Chips and dropped screws must be kept off a slide's screw and guides, and a hand leaning at mid-length with 250 N must not push the part onto the moving carriage. The guides reach 40 mm to each side of the centre plane. Heights are from the slide's underside: the part rests on two end plates 56 mm high, flat on top to ±29.5 mm from the centre plane and rounded down beyond at a radius of 18 mm, whose outer faces are 298.5 mm apart, with M3 threads 290.75 mm apart along and 34 mm across; the far plate has notches 5 mm wide and 9.5 mm deep at ±30 mm from the centre plane, the near plate has none. The carriage's deck passes below at 53.5 mm, with grooves 7 mm wide down to 45.5 mm at ±30 mm, and leaves at both sides below 50.5 mm, rising again from ±42.5 mm outward to carry the load plate; a load plate passes above at 60 mm, and the part must draw out lengthwise beneath it. Yearly need: 1,500.

Only 4 mm lies between the end plates' tops and the load plate, so the skin is 2 mm thick and its top is at 58 mm. M3 button heads, 1.65 mm high, then pass under the load plate by 0.35 mm.

A plain skin of that thickness would sag about 9 mm under the hand, with 2.5 mm free. Two ribs 4 × 9 mm, placed in the carriage's grooves, bring I to about 2,000 mm⁴ and the sag to 250 × 291³ / (48 × 70,000 × 2,000) = 0.9 mm, against 1.5 mm below the ribs. Leaning over one rib gives more and needs a test.

The section is constant, so it is extruded in 6063-T6. The ribs pass the far plate's notches, so the cover draws out that way. At the near plate they are cut back to 2 mm inside its face. The rounded shoulders stop at about 52 mm, above the carriage's arms.

The part in CadQuery (millimetres):

```python
"""Cover. Origin on the slide's underside, in the centre plane, at the inner face of the near (motor) plate; X runs to the far plate."""

import math

import cadquery as cq

CLEARANCE = {2.5: 2.9, 3: 3.4, 4: 4.5, 5: 5.5}
DIE_RADIUS = 0.4  # corners of the extrusions
BASE_L = 283
COVER_T, COVER_TOP, COVER_FLAT, COVER_R, COVER_ANGLE = 2, 58, 60, 20, 39
COVER_SCREW_SPAN = 34
RIB_SPAN, RIB_T, RIB_H = 60, 4, 9  # two ribs under the shoulders bear a leaning hand
RIB_CUT_W, RIB_SETBACK = 6, 2  # they are cut back at the motor plate
MOTOR_PLATE_T, END_PLATE_T = 8.5, 7
PLATE_H = COVER_TOP - COVER_T
COVER_L = MOTOR_PLATE_T + BASE_L + END_PLATE_T


def both_sides(*points):
    """Points (y, z) of a section with their mirror images."""
    return [(side * y, z) for y, z in points for side in (-1, 1)]


def grid(xs, span):
    """Two rows of points (x, y), span apart."""
    return [(x, side * span / 2) for side in (-1, 1) for x in xs]


RIBS = both_sides((RIB_SPAN / 2, PLATE_H - RIB_H + (RIB_H + COVER_T / 2) / 2))
COVER_SCREWS = grid([-MOTOR_PLATE_T / 2, BASE_L + END_PLATE_T / 2], COVER_SCREW_SPAN)


def shoulder(side, radius, angle):
    """Point (y, z) on a shoulder, at an angle from its top."""
    a = math.radians(angle)
    return (side * (COVER_FLAT / 2 + radius * math.sin(a)), COVER_TOP - COVER_R + radius * math.cos(a))


def cover_profile():
    """A flat, ribbed crown with rounded shoulders that turn down."""
    outer, inner = COVER_R, COVER_R - COVER_T
    half, end = COVER_ANGLE / 2, COVER_ANGLE
    crown = (
        cq.Workplane("YZ", origin=(-MOTOR_PLATE_T, 0, 0))
        .moveTo(-COVER_FLAT / 2, COVER_TOP)
        .lineTo(COVER_FLAT / 2, COVER_TOP)
        .threePointArc(shoulder(1, outer, half), shoulder(1, outer, end))
        .lineTo(*shoulder(1, inner, end))
        .threePointArc(shoulder(1, inner, half), (COVER_FLAT / 2, PLATE_H))
        .lineTo(-COVER_FLAT / 2, PLATE_H)
        .threePointArc(shoulder(-1, inner, half), shoulder(-1, inner, end))
        .lineTo(*shoulder(-1, outer, end))
        .threePointArc(shoulder(-1, outer, half), (-COVER_FLAT / 2, COVER_TOP))
        .close()
        .extrude(COVER_L)
    )
    ribs = (
        cq.Workplane("YZ", origin=(-MOTOR_PLATE_T, 0, 0))
        .pushPoints(RIBS)
        .rect(RIB_T, RIB_H + COVER_T / 2)
        .extrude(COVER_L)
    )
    return (
        crown.union(ribs)
        .edges("|X")
        .filter(lambda e: e.Center().z < COVER_TOP - COVER_T / 2)
        .fillet(DIE_RADIUS)
    )


cover = (
    cover_profile()
    .copyWorkplane(cq.Workplane("XY", origin=(0, 0, PLATE_H)))
    .pushPoints(grid([-MOTOR_PLATE_T], RIB_SPAN))
    .slot2D(2 * (MOTOR_PLATE_T + RIB_SETBACK), RIB_CUT_W)
    .cutBlind(-RIB_H)
    .copyWorkplane(cq.Workplane("XY", origin=(0, 0, COVER_TOP)))
    .pushPoints(COVER_SCREWS)
    .hole(CLEARANCE[3], COVER_T)
)

result = cover
```
